In a robot's battery compartment a clamp bar lies across two batteries and is pulled down at two points, each by one of these; a year's production takes 160. It stands in the 8 mm gap between the batteries. Measured from the compartment floor, an M6 thread in a metal block runs from 0 to 10 mm, the clamp bar's top is at 182, and on it lie a 1.6 mm washer and an M6 wing nut 7.8 mm high. The deck is at 266, with an opening over the rods under a removable lid. A bump lifts with about 190 N at each. It must come out from above, since one battery can only leave through the other's place, and it may meet battery acid.

The thread in the block and the narrow gap lead to a 6 mm rod, which leaves 1 mm to each battery. Load hardly matters: 190 N on an M6 thread's stress area of 20 mm² is under 10 MPa. I choose stainless 303 because it resists acid fumes better than plated steel and still cuts freely.

It is 200 mm long. The lower 12 mm are threaded for the 10 mm block, and the rod is screwed down to the floor. The upper thread is 16 mm and starts below the clamp bar's top, so the wing nut can still tighten on a lower battery. Between the threads it is plain, so nothing chafes the cases.

To take it out, a socket grips a hexagon on top, 4 mm across flats and 5 mm high. Across its corners it is 4.6 mm, less than the bore of an M6 nut, so the wing nut passes over it.

The model, in OpenSCAD:

```openscad
/* Clamp rod. Plain between the batteries. A socket on its hexagon takes it out, so that the outer battery can slide inboard. */

$fn = 96;
eps = 0.01;

CLAMP_ROD_L = 200;
CLAMP_ROD_D = 6;
CLAMP_ROD_HEX = [4, 5];  // across flats, length

CLAMP_ROD_NECK = CLAMP_ROD_L - CLAMP_ROD_HEX[1];
lead = 0.5;

// A round bar from z = 0, with a lead-in on each outer edge.
module bar(d, end) {
    rotate_extrude()
        polygon([
            [0, 0],
            [d / 2 - lead, 0],
            [d / 2, lead],
            [d / 2, end - lead],
            [d / 2 - lead, end],
            [0, end]
        ]);
}

module hexagon(across_flats, h) {
    cylinder(r = across_flats / 2 / cos(30), h = h, $fn = 6);
}

union() {
    bar(CLAMP_ROD_D, CLAMP_ROD_NECK);

    // The hexagon, its corners rounded and its end chamfered
    intersection() {
        bar(1.15 * CLAMP_ROD_HEX[0], CLAMP_ROD_L);
        translate([0, 0, CLAMP_ROD_NECK - 1])
            hexagon(CLAMP_ROD_HEX[0], CLAMP_ROD_HEX[1] + 1 + eps);
    }
}
```
